Design the beam that joins the two rear casters of a 69 kg robot and rocks so that both front wheels stay on the ground. Its pivot is a 12 mm pin along the direction of travel, in two flanged bushes of 16 mm outside diameter with 2 mm flanges, between blocks 44.4 mm apart. Upright caster stems stand 205 mm to each side of the pin, each in two 17 x 35 x 10 mm bearings with an 11 mm spacer between them; below the bearings the stem is 22 mm thick. A retaining ring over each upper bearing takes four M4 screws on a 48 mm circle. Rubber buffers, 140 mm to each side and with their tops 22 mm below the pin's axis, must stop the beam at 2°. In a 3 g jolt each caster pushes up with 310 N, 60 mm behind its stem. One beam per robot, 100 a year, inside a sealed body.

Both stems must stand parallel, so I mill the beam from 6061-T6 flat bar and bore both bearing seats in one set-up. A welded steel beam would have to be machined after welding anyway.

The beam is 40 mm wide, which with two bush flanges leaves 0.4 mm between the blocks. Its underside lies 17 mm below the pin, 5 mm above the buffers, and 140 mm x sin 2° is 4.9 mm. The height is 34 mm.

Each end is a 60 mm round with a 34.98 mm seat, 31 mm deep: two bearings and their spacer. A 3 mm floor with a 29 mm hole holds the lower bearing.

Two pockets, 28 mm wide and 28 mm deep, take out weight and leave walls and floor of 6 mm. At the pocket's inner end, 310 N x 178 mm gives 55 N m and about 18 MPa. The trailing wheel also twists this open section with 19 N m, about 16 MPa. Both are low for this alloy.

CAD program (FreeCAD, mm):

```python
"""Rocker."""

import math
import FreeCAD as App
import Part
from FreeCAD import Vector

SWIVEL_Y = 205
ROCKER_W = 40
ROCKER_H = 34
ROCKER_END_D = 60
RETAINER_PCD = 48
STEM_SPACER_L = 11
SWIVEL_HOLE = 29
ROCKER_POCKET = 28
BUSH_D = 16
PITCH = {3: 0.5, 4: 0.7, 5: 0.8, 6: 1, 8: 1.25, 10: 1.5, 12: 1.75}
TAP_DRILL = {3: 2.5, 4: 3.3, 5: 4.2, 6: 5, 8: 6.8}
BEARINGS = {"6204": (20, 47, 14), "6004": (20, 42, 12), "6003": (17, 35, 10), "6000": (10, 26, 8), "6900": (10, 22, 6)}
LEAD_IN = 0.5
SWIVEL_SEAT_D = BEARINGS["6003"][1] - 0.02  # N7
DOWN = Vector(0, 0, -1)


def ring(pcd, count=4, start=45, at=(0, 0)):
    turns = [math.radians(start + k * 360 / count) for k in range(count)]
    return [(at[0] + pcd / 2 * math.cos(a), at[1] + pcd / 2 * math.sin(a)) for a in turns]


def spots(z, points):
    """Places at a height."""
    return [Vector(x, y, z) for x, y in points]


def drill(shape, places, d, depth, lead=0, direction=DOWN):
    """Holes from each place along the direction, with a lead-in chamfer if asked."""
    for place in places:
        shape = shape.cut(Part.makeCylinder(d / 2, depth, place, direction))
        if lead:
            shape = shape.cut(Part.makeCone(d / 2 + lead, d / 2, lead, place, direction))
    return shape


def tap(shape, places, d, depth):
    """Blind threads; the core hole runs three pitches deeper."""
    shape = drill(shape, places, d, depth)
    return drill(shape, places, TAP_DRILL[d], depth + 3 * PITCH[d])


def both_sides(points):
    return [(x, side * y) for x, y in points for side in (1, -1)]


def rocker_outline(z, fillet_r):
    """Straight bar with round ends, filleted where they meet."""
    end_r = ROCKER_END_D / 2
    half_w = ROCKER_W / 2
    # centre of the fillet, touching the bar's side and the round end
    cx = half_w + fillet_r
    dy = math.sqrt((end_r + fillet_r) ** 2 - cx ** 2)
    cy = SWIVEL_Y - dy
    # where the fillet meets the round end
    tx = cx * end_r / (end_r + fillet_r)
    ty = SWIVEL_Y - dy * end_r / (end_r + fillet_r)
    # middle of the fillet
    turn = (math.pi + math.atan2(dy, -cx)) / 2
    mx = cx + fillet_r * math.cos(turn)
    my = cy + fillet_r * math.sin(turn)

    edges = []
    for side in (1, -1):
        def p(x, y):
            return Vector(side * x, side * y, z)

        edges += [
            Part.LineSegment(p(half_w, -cy), p(half_w, cy)).toShape(),
            Part.Arc(p(half_w, cy), p(mx, my), p(tx, ty)).toShape(),
            Part.Arc(p(tx, ty), p(0, SWIVEL_Y + end_r), p(-tx, ty)).toShape(),
            Part.Arc(p(-tx, ty), p(-mx, my), p(-half_w, cy)).toShape(),
        ]
    return Part.Face(Part.Wire(edges))


SWIVELS = [(0, SWIVEL_Y), (0, -SWIVEL_Y)]
SWIVEL_FLOOR = ROCKER_H / 2 - 2 * BEARINGS["6003"][2] - STEM_SPACER_L  # the lower bearing, from the pivot's height

rocker = rocker_outline(-ROCKER_H / 2, 12).extrude(Vector(0, 0, ROCKER_H))
top = ROCKER_H / 2

for x, y in both_sides([(0, 97)]):
    width, length = ROCKER_W - 12, 140
    pocket = Part.makeBox(width, length, ROCKER_POCKET, Vector(x - width / 2, y - length / 2, top - ROCKER_POCKET))
    pocket = pocket.makeFillet(9, [e for e in pocket.Edges if e.BoundBox.ZLength > ROCKER_POCKET / 2])
    rocker = rocker.cut(pocket)

rocker = drill(rocker, spots(top, SWIVELS), SWIVEL_SEAT_D, ROCKER_H / 2 - SWIVEL_FLOOR, LEAD_IN)
rocker = drill(rocker, spots(top, SWIVELS), SWIVEL_HOLE, ROCKER_H)
rocker = tap(rocker, spots(top, [hole for at in SWIVELS for hole in ring(RETAINER_PCD, at=at)]), 4, 11)
rocker = drill(rocker, [Vector(ROCKER_W / 2, 0, 0)], BUSH_D, ROCKER_W, direction=Vector(-1, 0, 0))

result = rocker
Part.show(result)
```
